- First pinion of a toy's gear train, on the shaft of a small brushed motor.
- Motor shaft: 2 mm steel, knurled, standing 7.4 mm out of the gearbox plate.
- Mating gear: acetal, 36 teeth, module 0.5, 20° pressure angle, teeth shifted inward by 0.3 module. Centre distance 11.25 mm. Its face runs from 0.55 to 3.05 mm off the plate.
- Ratio wanted: 4 to 1.
- Motion: about 7,400 rpm in both directions, starting and reversing often.
- Load: about 2 mN m with the motor stalled.
- Greased, indoors. 200,000 a year.

Four to one against 36 teeth means nine teeth. A standard nine-tooth pinion is deeply undercut, so the teeth are shifted outward by 0.3 module. That matches the gear's inward shift and keeps the centre distance at 11.25 mm.

Stalled, the tooth force is only 2 mN m/2.25 mm = 0.9 N, so plastic is enough. I mould it in nylon, which runs well against the acetal gear and is quieter than metal at this speed.

The bore is 0.06 mm under the shaft and grips its knurl, with a chamfer to start the press. About 0.8 mm of nylon remains between bore and tooth roots. At 3.7 mm long, the pinion overlaps the gear's 2.5 mm face at both ends, but by only 0.25 mm at the inner one, which stands 0.3 mm off the plate. Pressed 0.3 mm too deep, it would rub on the motor's 6.1 mm boss, which ends flush with the plate, and brake the motor, so a slotted 0.3 mm shim, laid on the plate round the shaft, sets the depth.

CAD program (CadQuery, mm):

```python
"""Motor pinion. z = 0 is its end toward the gearbox plate, 0.3 mm off it."""

import math
import cadquery as cq

PRESS = 0.06  # interference on the blank of a knurled pin or shaft; the knurl's crests add 0.15
LEAD_IN = 0.3  # chamfer at the mouth of a bore
MODULE, BACKLASH, SHIFT = 0.5, 0.14, 0.3  # the pinions' teeth are shifted out and the wheels' in
MOTOR_TEETH = 9
MOTOR_PINION_L = 3.7
MOTOR_SHAFT_D = 2


def sin(angle):
    return math.sin(math.radians(angle))


def cos(angle):
    return math.cos(math.radians(angle))


def tan(angle):
    return math.tan(math.radians(angle))


def polar(radius, angle):
    return radius * cos(angle), radius * sin(angle)


def teeth(count, low, high):
    """A spur gear's toothed disc between two heights: 20 degree involutes, with a tooth on +X."""
    pitch, out = MODULE * count / 2, MODULE * SHIFT
    base, root, tip = pitch * cos(20), pitch + out - 1.25 * MODULE, pitch + out + MODULE - 0.04

    def half(radius):
        pressure = math.acos(min(base / radius, 1))
        return math.degrees((math.pi * MODULE + 4 * out * tan(20) - BACKLASH) / 4 / pitch + tan(20) - math.radians(20) - math.tan(pressure) + pressure)

    def at(radius, side, k):
        return polar(radius, k * 360 / count + side * half(radius))

    foot = max(base, root + 0.1)
    middle = (foot + tip) / 2
    profile = cq.Workplane("XY", origin=(0, 0, low)).moveTo(*at(root, -1, 0))
    for k in range(count):
        profile = (
            profile.lineTo(*at(foot, -1, k))
            .threePointArc(at(middle, -1, k), at(tip, -1, k))
            .lineTo(*at(tip, 1, k))
            .threePointArc(at(middle, 1, k), at(foot, 1, k))
            .lineTo(*at(root, 1, k))
        )
        if k < count - 1:
            profile = profile.lineTo(*at(root, -1, k + 1))
    return profile.close().extrude(high - low)


bore_d = MOTOR_SHAFT_D - PRESS

result = (
    teeth(MOTOR_TEETH, 0, MOTOR_PINION_L)
    .faces("<Z")
    .workplane(origin=(0, 0, 0))
    .cskHole(bore_d, bore_d + 2 * LEAD_IN, 90)
)
```
